Each finger of a wrist-driven gripper has a link that pulls its fingertip closed and also forms the palm side of the finger, against which the object rests.

- Rear pivot (datum): in the slider's fork, gap 6.5 mm, floor 10.5 mm from the pivot toward the gripper's axis.
- Front pivot, 79.5 mm away: takes the fingertip's lever, 6 mm thick, which swings up to 55° and passes through on both sides.
- Both pivots are bolts with a 9 × 17 mm shank and a nut that locks on the shoulder. Both run free.
- Objects: fruit of 70 mm, things up to 110 mm across, on the side toward the gripper's axis.
- Pull between the pivots: up to 266 N, when one finger takes everything.
- Push of the object: about 170 N on the middle of the pad, together with 245 N of pull, when that finger bears on a 70 mm fruit with its pad alone.
- Handled food, wiped clean. 60 a year.

The object needs a broad face, yet both pivots need room above it, so the pull runs beside the pad and bends it. The pad is 29 mm wide, 51 mm long and 7 mm thick, with its middle about 7.25 mm from the line of pull. At 5 mm thick its middle would lie about 8.5 mm from that line, and as a solid section it would see 266 × 8.5 / 121 = 19 MPa from bending and 2 MPa from the pull. Sliced with a light infill I estimate 36 MPa for it, against 45 MPa for PLA along its layers.

That is the pull alone. The object's push bends the pad the same way: 170 × 79.5 / 4 = 3380 N mm, and at 5 mm the 245 N of pull that goes with it would add 245 × 8.5 = 2080 N mm. Over 121 mm³ that is 45 MPa, or 47 MPa with the direct pull, even in a solid pad, so 5 mm is too weak. At 7 mm, printed solid, the section is 237 mm³, which gives (3380 + 1780) / 237 = 22 MPa from bending and 1 MPa from the pull. The extra 2 mm is on the upper side and falls away before the fork, so that the lever keeps its room. The stress is highest where the pad is back to 5 mm, 18 mm from the front pivot. There half the push, 85 N, and the pull, 8 mm off the middle, give (85 × 18 + 245 × 8) / 121 = 29 MPa from bending, and the pull adds 2 MPa.

It is printed solid, with the gripping face on the bed. The front eye, 10 mm in radius, is set so that its underside is flush with that face.

At the rear a 6 mm tongue runs in the slider with 0.25 mm on each side. At the front a fork, 17 mm wide like the shank, has a 6.5 mm slot, open above and below for the lever. The slot ends 12 mm behind the pivot, where the cheeks are still deep.

The model, in CadQuery:

```python
"""Inner link, printed solid. Origin in the eye that sits in the slider; the gripping face looks toward -z."""

import math
import cadquery as cq

INNER_LENGTH = 79.5
PIVOT_HOLE, LEAD_IN, TONGUE_EDGE = 9.3, 0.5, 0.4
EYE_R, TONGUE = 10, 6
FREE_FORK, FREE_GAP = 17, 0.5  # as wide as the bolt's shank is long: the nut locks on the shoulder and the tongue runs free
PAD_THICK, PAD_WIDTH, PAD_FRONT, PAD_REAR = 7, 29, -65, -14
TOE_THICK = 5  # of the pad just before the fork, where the lever needs the room
PAD_CORNERS, PAD_NOOKS = (4, 5), (1.9, 2.5)  # in front and behind: outside corners, and blends into fork and tongue
PAD_DROP = 11.5  # gripping face below the rear pivot
PAD_HEEL = (-12, 9)  # x and radius of the blend from the gripping face to the rear eye
PAD_RAMP, PAD_BROW, PAD_TOE = (-24, PAD_THICK, -14), (-50, PAD_THICK, 14), (-61.5, TOE_THICK, -8)  # x, thickness and radius along the pad's upper side; a negative radius is hollow
INNER_FRONT = (-math.sqrt(INNER_LENGTH**2 - (PAD_DROP - EYE_R) ** 2), EYE_R - PAD_DROP)
INNER_SLOT_DEPTH = 12  # ends where the cheeks are still deep
ROOT_EYE = (-1, 0, 9.5)  # the rear eye stays inside the slider's head


def rounded(corners):
    """A sketch through corners (u, v); a third number is that corner's radius."""
    points = [c[:2] for c in corners]
    sketch = cq.Sketch().polygon(points + points[:1])
    for u, v, radius in (c for c in corners if len(c) > 2):
        sketch = sketch.reset().vertices(cq.selectors.NearestToPointSelector((u, v, 0))).fillet(radius)
    return sketch.reset()


def belted(workplane, circles):
    """An outline of arcs (u, v, radius) and their tangents, anticlockwise; a negative radius is hollow."""
    tangents = []
    for (u0, v0, r0), (u1, v1, r1) in zip(circles, circles[1:] + circles[:1]):
        heading = math.atan2(v1 - v0, u1 - u0) + math.asin((r0 - r1) / math.hypot(u1 - u0, v1 - v0))
        out = cq.Vector(math.sin(heading), -math.cos(heading))
        tangents.append((cq.Vector(u0, v0) + out * r0, cq.Vector(u1, v1) + out * r1))
    start = tangents[0][0]
    outline = workplane.moveTo(start.x, start.y)
    for (_, b), (c, _) in zip(tangents, tangents[1:] + tangents[:1]):
        outline = outline.lineTo(b.x, b.y).tangentArcPoint((c.x, c.y), relative=False)
    return outline.close()


def both_sides(half):
    """Corners of a symmetric outline from those of one half."""
    return half + [(u, -v, *radius) for u, v, *radius in reversed(half)]


def pivot_hole(width):
    """A hole along y, with a lead-in at each mouth."""
    r, side = PIVOT_HOLE / 2, width / 2
    half = [(0, side + 0.2), (r + LEAD_IN + 0.2, side + 0.2), (r, side - LEAD_IN)]
    return cq.Workplane("XY").polyline(both_sides(half)).close().revolve(360, (0, 0, 0), (0, 1, 0))


x, z = INNER_FRONT
heel = (PAD_HEEL[0], PAD_HEEL[1] - PAD_DROP, PAD_HEEL[1])
back = [(at, thick - PAD_DROP - radius, radius) for at, thick, radius in (PAD_RAMP, PAD_BROW, PAD_TOE)]
link = belted(
    cq.Workplane("XZ", origin=(0, PAD_WIDTH, 0)), [(x, z, EYE_R), heel, ROOT_EYE, *back]
).extrude(2 * PAD_WIDTH)

plan = [(x - 2 * EYE_R, FREE_FORK / 2), (PAD_FRONT, FREE_FORK / 2, PAD_NOOKS[0]), (PAD_FRONT, PAD_WIDTH / 2, PAD_CORNERS[0]),
        (PAD_REAR, PAD_WIDTH / 2, PAD_CORNERS[1]), (PAD_REAR, TONGUE / 2, PAD_NOOKS[1]), (2 * EYE_R, TONGUE / 2)]
link = link.intersect(
    cq.Workplane("XY", origin=(0, 0, -2 * EYE_R)).placeSketch(rounded(both_sides(plan))).extrude(4 * EYE_R)
)

# the edges that the side outline leaves on the flanks
link = (
    link.edges("not |Z")
    .filter(lambda e: abs(e.Center().y) > TONGUE / 2 - 0.01)
    .chamfer(TONGUE_EDGE)
)

# the fork's slot runs out toward -x
slot = TONGUE + FREE_GAP
link = link.cut(
    cq.Workplane("XY")
    .box(3 * EYE_R, slot, 3 * EYE_R)
    .translate((x + INNER_SLOT_DEPTH - 1.5 * EYE_R, 0, 0))
)

# the edges round the noses of the fork's cheeks, beside the slot
link = (
    link.edges("%CIRCLE")
    .filter(lambda e: abs(abs(e.Center().y) - slot / 2) < 1e-3)
    .chamfer(LEAD_IN)
)

link = link.cut(pivot_hole(TONGUE)).cut(pivot_hole(FREE_FORK).translate((x, 0, z)))

result = link
```
